Seals a motor's connector plate to its housing against dust and splash water. Datum: the plate's centre, x along the motor.
- Housing: a seat 46 x 58 mm, corner radius 6, sunk 1 mm below the face that the plate rests on. In it a window of 33 x 36 mm, corner radius 4.
- Plate: 18 mm lead holes at (-10, -15.5) and (10, 15.5), which must stay open.
- Round each lead hole are four M3 threads, ±11.3 mm from its centre both ways. Those at (1.3, -4.2) and (-1.3, 4.2) are blind. The other six go through the plate, and water may creep along them.
- The plate may come off for service.
- Yearly need: 10,000.

The six through threads set the shape: foam must lie between each of them and the opening. So the opening is no larger than it has to be, the window's outline joined with the two lead holes. The closest thread, at x = -21.3, then has 21.3 - 16.5 - 1.5 = 3.3 mm of foam on its inner side.

The outside is 45.8 x 57.8 mm, 0.1 mm clear of the seat all round, so the gasket drops in and the seat holds it in place while the plate is lowered. Closed-cell EPDM foam, 1.5 mm thick, is squeezed by a third when the plate meets the housing. The seat's depth sets that squeeze and the screws can't overdo it. A steel-rule die cuts the outline from sheet in one stroke.

The part in CadQuery (millimetres):

```python
"""Plate gasket. It hugs window and lead holes, so that 3 mm of foam or more lies between them and every through thread."""

import cadquery as cq

WINDOW_L = 33
WINDOW_W = 36
WINDOW_R = 4
GASKET_OUT = (46, 58, 6)
GASKET_PLAY = 0.2
GASKET_T = 1.5
POWER, SIGNAL = (-10, -15.5), (10, 15.5)  # the connectors' places on the plate
LEAD_HOLE = 18

opening = (
    cq.Workplane("XY")
    .rect(WINDOW_L, WINDOW_W)
    .extrude(GASKET_T)
    .edges("|Z")
    .fillet(WINDOW_R)
    .union(
        cq.Workplane("XY")
        .pushPoints([POWER, SIGNAL])
        .circle(LEAD_HOLE / 2)
        .extrude(GASKET_T)
    )
)

gasket = (
    cq.Workplane("XY")
    .rect(GASKET_OUT[0] - GASKET_PLAY, GASKET_OUT[1] - GASKET_PLAY)
    .extrude(GASKET_T)
    .edges("|Z")
    .fillet(GASKET_OUT[2])
    .cut(opening)
)

result = gasket
```
